In each thigh of a walking exoskeleton a ball screw works the knee. This piece ties the screw's upper bearing to the thigh bar and carries the motor's bracket.

Datum: knee axis and thigh mid-plane; x across, y to the rear, z up.

- Thigh bar: 17 mm thick, y = −13 to −2, top at z = 266.5. At y = −7.5 it takes M5 screws at z = 260 and 230 and 4 mm dowels at 250 and 240.
- Screw axis: x = 0, y = −24. Bearing 19 mm across, 12 mm wide, underside at z = 279; its inner ring needs a 15.5 mm opening.
- A flat retainer, M2.5 screws on a 17.5 mm square, must clamp the outer ring.
- The nut, 17.5 mm across, rises to z = 275.
- Motor bracket on top: M3 at (±4.5, −7.5). The motor comes forward to y = −0.9.
- Flat plates lie on both sides, at x = ±15.5.
- Load: 1.55 kN along the screw, either way.
- Quantity: 100 a year.

The load runs 16.5 mm in front of the thigh bar's middle, so the block needs a stiff grip on it. Two 7 mm tails straddle the bar in a 17.04 mm slot. The dowels, 10 mm apart, take 1.55 kN x 16.5 / 10 = 2.6 kN from the tilting moment. With their share of the direct load that is 2.7 kN each, or 106 MPa in double shear. One piece milled from 7075 keeps seat and slot true to each other.

The bearing seat is 18.98 mm across and 11.5 mm deep. The bearing stands 0.5 mm proud, so the retainer presses on its ring and not on the block.

The body starts at z = 272. A 20 mm recess, 4 mm deep, leaves 1 mm above the raised nut and 3 mm of floor under the bearing. That floor sees 1,550 / (π x 19 x 3) = 9 MPa in shear.

The rear face at y = −1.5 clears the motor by 0.6 mm. The front corners are rounded to 10 mm.

CAD program (CadQuery, mm):

```python
"""Drive block."""

import cadquery as cq

PITCH = {2: 0.4, 2.5: 0.45, 3: 0.5, 4: 0.7, 5: 0.8, 8: 1.25}
CLEAR = {2: 2.2, 2.5: 2.9, 3: 3.4, 4: 4.5, 5: 5.5}
LEAD_IN = 0.4
RING_PRESS = 0.02
THRUST_D = 19
THRUST_W = 12
THRUST_OUTER = 15
SWIVEL_Y = -7.5
LINK_T = 17
SCREW_Y = -24
SCREW_SEAT = 279
NUT_ROOM_D, NUT_ROOM_H = 20, 4
THRUST_NIP = 0.5  # the bearing stands so far out of its seat, so the retainer clamps its outer ring
BLOCK_W, BLOCK_FRONT, BLOCK_REAR, BLOCK_Z, BLOCK_ROUND = 31, -39.5, -1.5, (272, SCREW_SEAT + THRUST_W - THRUST_NIP), 10
TAIL_FRONT, TAIL_BOTTOM, TAIL_SCREWS, TAIL_DOWELS, TAIL_ROUND = -16.5, 223, (260, 230), (250, 240), 5
RETAINER_SCREWS = (17.5, 17.5)
MOTOR_PLATE_SCREWS = [(-4.5, -7.5), (4.5, -7.5)]


def grid(a, b):
    return [(i * a / 2, j * b / 2) for i in (-1, 1) for j in (-1, 1)]


def seat(d, depth, lead=LEAD_IN):
    """The room of a reamed or bored hole with its lead-in, from z = 0 down."""
    return (
        cq.Workplane("XZ")
        .polyline([(0, 0), (d / 2 + lead, 0), (d / 2, -lead), (d / 2, -depth), (0, -depth)])
        .close()
        .revolve(360, (0, 0, 0), (0, 1, 0))
    )


def tapped(d, depth, points):
    """The rooms of blind threads and of their deeper core holes."""
    core, floor = d - PITCH[d], -depth - 2 * PITCH[d]
    return (
        cq.Workplane("XY")
        .pushPoints(points).circle(d / 2).extrude(-depth)
        .pushPoints(points).circle(core / 2).extrude(floor)
    )


low, high = BLOCK_Z
block = (
    cq.Workplane("XY", origin=(0, (BLOCK_FRONT + BLOCK_REAR) / 2, low))
    .rect(BLOCK_W, BLOCK_REAR - BLOCK_FRONT)
    .extrude(high - low)
    .edges("|Z and <Y")
    .fillet(BLOCK_ROUND)
)

# two tails straddle the thigh link
tails = (
    cq.Workplane("XY", origin=(0, (TAIL_FRONT + BLOCK_REAR) / 2, TAIL_BOTTOM))
    .rect(BLOCK_W, BLOCK_REAR - TAIL_FRONT)
    .extrude(low - TAIL_BOTTOM)
    .edges("|X and <Z")
    .fillet(TAIL_ROUND)
)
link_room = (
    cq.Workplane("XY", origin=(0, (BLOCK_FRONT + BLOCK_REAR) / 2, TAIL_BOTTOM - 10))
    .rect(LINK_T + 0.04, BLOCK_REAR - BLOCK_FRONT)
    .extrude(low - TAIL_BOTTOM + 10)
    .edges("|Y and >Z")
    .fillet(2.2)
)
block = block.union(tails).cut(link_room)

# thrust bearing seat, screw passage and nut room
screw_base = cq.Workplane("XY", origin=(0, SCREW_Y, low))
nut_room = screw_base.workplane(offset=-1).circle(NUT_ROOM_D / 2).extrude(NUT_ROOM_H + 1)
block = (
    block.cut(seat(THRUST_D - RING_PRESS, THRUST_W - THRUST_NIP).translate((0, SCREW_Y, high)))
    .cut(screw_base.circle(THRUST_OUTER / 2 + 0.25).extrude(high - low))
    .cut(nut_room)
)

block = block.cut(tapped(2.5, 6, grid(*RETAINER_SCREWS)).translate((0, SCREW_Y, high)))
block = block.cut(tapped(3, 7, MOTOR_PLATE_SCREWS).translate((0, 0, high)))

for d, heights in ((CLEAR[5], TAIL_SCREWS), (4, TAIL_DOWELS)):
    block = block.cut(
        cq.Workplane("YZ")
        .pushPoints([(SWIVEL_Y, z) for z in heights])
        .circle(d / 2)
        .extrude(BLOCK_W, both=True)
    )

result = block
```
